- Job: carry the left gearmotor of a small tracked toy and fix the drive to the chassis.
- Datum: x from the toy's centreline outward, y rearward from midway between axles, z from the ground; mm.
- Chassis side wall: x 33 at z 35, sloping 2° inward above and below. Pads 8 wide stand out from it to about x 33: at y ±46 from z 35 up to 57, and at y ±61 from z 35 down to 21. The halves of the chassis clamp this part at z 35, with screws at (26.5, ±61) and 2.4 dowels at (21.4, ±61). Space for lugs: y ±52 to ±66.
- Gearbox: back face x 34.8, output axis y 57.5, z 33, its line rising 18° forward. It has 3.1 key holes on that line 11.8 behind the output, and 15 ahead of it, 5 to each side.
- Motor: 20 across, 15 over flats, x 34.8 to 9.8, axis y 19.5, z 45.4; 10 mm rear boss, two solder tags at y ±7.5 from its axis.
- Battery lid below the motor: z 34.
- Outer cover joins at x 41; screws at (y, z) (−58, 47), (−14, 39), (55, 49).
- Load: 30 N upward on a wheel at x 83.5. Indoor use; 50,000 yearly.

Gearbox, motor and chassis all locate on this piece, so it is one ABS moulding: a shallow shell with a 1.6 mm floor and a 2.2 mm rim.

A cup with 1.6 mm walls reaches inboard round the motor with 0.4 mm of room at its mouth, which the draft narrows to 0.14 mm at the motor's rear. It follows the motor's flats, which stop the can from turning and keep the cup's underside at z 35.9, clear of the battery lid. Openings in its end wall clear the boss and the tags.

Three tapered pegs on small pads key into the gearbox, which needs no screws of its own here.

Two lugs, 14 mm wide, 2.4 mm thick and 14.5 mm long, enter the chassis joint. They are 122 mm apart at their screws, one near each axle, and the shell leans on the chassis's upper pads under the wheel load. The rim carries a 1.5 mm lip that overlaps the cover and keeps fluff out. Screws go in through wells from the inboard side.

The model, in CadQuery:

```python
"""Inner housing left."""

import math
import cadquery as cq

UP = (0, 0, 1)
RIGHT = (-1, 0, 0)
WALL = 1.6
DRAFT, CORE_DRAFT = 1.0, 0.6
CLEAR = 2.9
WELL_D = 5.8
WELL_WALL = 1.4
AXLE_Y = 57.5
AXLE_Z = 33
MODULE, PINION_TEETH, WHEEL_TEETH, STAGES = 0.5, 10, 30, 4
CENTRES = MODULE * (PINION_TEETH + WHEEL_TEETH) / 2
TRAIN_ANGLE = 18  # the line of shafts rises toward the motor
CASE_X = 34.8
CASE_SCREWS = (-11.8, 47)
CASE_KEYS = [(CASE_SCREWS[0], 0), (15, -5), (15, 5)]
MOTOR_D = 20
MOTOR_FLATS = 15
MOTOR_L = 25
MOTOR_Y = AXLE_Y - STAGES * CENTRES * math.cos(math.radians(TRAIN_ANGLE))
MOTOR_Z = AXLE_Z + STAGES * CENTRES * math.sin(math.radians(TRAIN_ANGLE))
POD_IN = 33
POD_SPLIT = 41
POD_RIM = 2.2
POD_LIP = 1.5
POD_OUTLINE = [(-69, 23.5), (-46, 23.5), (-39, 30), (23, 30), (50, 19.5), (76, 19.5), (76, 46), (54, 60.5), (-65, 60.5), (-69, 57)]
POD_SCREWS = [(-58, 47), (-14, 39), (55, 49)]
LUG_SPAN, LUG_T, LUG_L = (52, 66), 2.4, 14.5  # from the middle of the chassis, fore and aft
LUG_DOWEL_X, DOWEL_D = 21.4, 2.4  # a drive hangs on two dowels and leans on the chassis's two lower pads while the chassis is being closed
SPLIT_Z = 35
CHASSIS_SCREWS = [(x, y) for x in (-26.5, 26.5) for y in (-61, 61)]


def slope(angle):
    return math.tan(math.radians(angle))


def peg(at, d, length, way=UP, draft=0.0):
    """A round feature of diameter d at its start, which widens along its way by the draft."""
    at, way = cq.Vector(*at), cq.Vector(*way)
    if draft:
        return cq.Solid.makeCone(d / 2, d / 2 + length * slope(draft), length, at, way)
    return cq.Solid.makeCylinder(d / 2, length, at, way)


def gearbox_frame():
    """The gear case's frame, its z outward and its x along the line of shafts."""
    angle = math.radians(180 - TRAIN_ANGLE)
    return cq.Plane(origin=(CASE_X, AXLE_Y, AXLE_Z), xDir=(0, math.cos(angle), math.sin(angle)), normal=(1, 0, 0))


def pod_half(end, inset=0.0, start=POD_SPLIT):
    """The pod's outline with rounded corners, set in by inset and narrowing from start to end."""
    wire = cq.Wire.makePolygon([cq.Vector(start, y, z) for y, z in POD_OUTLINE], close=True)
    wire = wire.fillet2D(4, wire.Vertices())
    if inset:
        wire = wire.offset2D(-inset, "intersection")[0]
    return (
        cq.Workplane("YZ", origin=(start, 0, 0))
        .newObject([wire])
        .toPending()
        .extrude(end - start, taper=DRAFT)
    )


def motor_cup(grow, x0, x1):
    """A drafted round with two flats, from x0 inward to x1."""
    d, flats = MOTOR_D + 2 * grow, MOTOR_FLATS + 2 * grow
    at = (x0, MOTOR_Y, MOTOR_Z)
    return (
        cq.Workplane("YZ", origin=at)
        .rect(2 * d, flats)
        .extrude(x1 - x0, taper=CORE_DRAFT)
        .intersect(cq.Workplane(obj=peg(at, d, x0 - x1, RIGHT, -CORE_DRAFT)))
    )


MOTOR_BACK = CASE_X - MOTOR_L
CUP_GAP = 0.4
LUGS = [(x, y) for x, y in CHASSIS_SCREWS if x > 0]


def make_inner_housing_left():
    part = (
        pod_half(POD_IN)
        .union(pod_half(POD_SPLIT + POD_LIP, POD_RIM / 2 + 0.05))
        .union(motor_cup(CUP_GAP + WALL, POD_IN, MOTOR_BACK - WALL))
        .cut(pod_half(POD_IN + WALL, POD_RIM, POD_SPLIT + POD_LIP))
        .cut(motor_cup(CUP_GAP, POD_IN + WALL, MOTOR_BACK - 0.1))
        .cut(peg((MOTOR_BACK, MOTOR_Y, MOTOR_Z), 10.4, 3, RIGHT))
        .cut(cq.Workplane("YZ", origin=(0, MOTOR_Y, MOTOR_Z)).rect(2 * 8.8, 2 * 1.8).extrude(MOTOR_BACK))
    )

    # pegs that key the gear case
    keys = cq.Workplane(gearbox_frame()).pushPoints(CASE_KEYS)
    part = part.union(keys.circle(5 / 2).extrude(-1, combine=False))
    for u, v in CASE_KEYS:
        at = gearbox_frame().toWorldCoords((u, v, 0)).toTuple()
        part = part.union(cq.Workplane(obj=peg(at, 2.95, 1.8, (1, 0, 0), -3)))

    # screw wells, each with room for screw and driver
    depth = POD_SPLIT - POD_IN
    for y, z in POD_SCREWS:
        tip = (POD_SPLIT, y, z)
        part = (
            part.union(cq.Workplane(obj=peg(tip, WELL_D + 2 * WELL_WALL, depth, RIGHT, CORE_DRAFT)))
            .cut(peg((POD_SPLIT - WELL_WALL, y, z), WELL_D, depth - WELL_WALL, RIGHT, CORE_DRAFT))
            .cut(peg(tip, CLEAR, WELL_WALL, RIGHT))
        )

    for x, y in LUGS:  # clamped between the chassis halves
        thicker = (POD_IN - x) * slope(CORE_DRAFT)
        z0, z1 = SPLIT_Z - thicker + 0.05, SPLIT_Z + LUG_T + thicker
        middle = math.copysign(sum(LUG_SPAN) / 2, y)
        lug = (
            cq.Workplane("YZ", origin=(POD_IN, middle, (z0 + z1) / 2))
            .rect(LUG_SPAN[1] - LUG_SPAN[0], z1 - z0)
            .extrude(-LUG_L, taper=CORE_DRAFT)
        )
        part = (
            part.union(lug)
            .cut(peg((x, y, SPLIT_Z - 1), CLEAR, LUG_T + 2))
            .cut(peg((LUG_DOWEL_X, y, SPLIT_Z - 1), DOWEL_D + 0.15, LUG_T + 2))
        )
    return part


result = make_inner_housing_left()
```
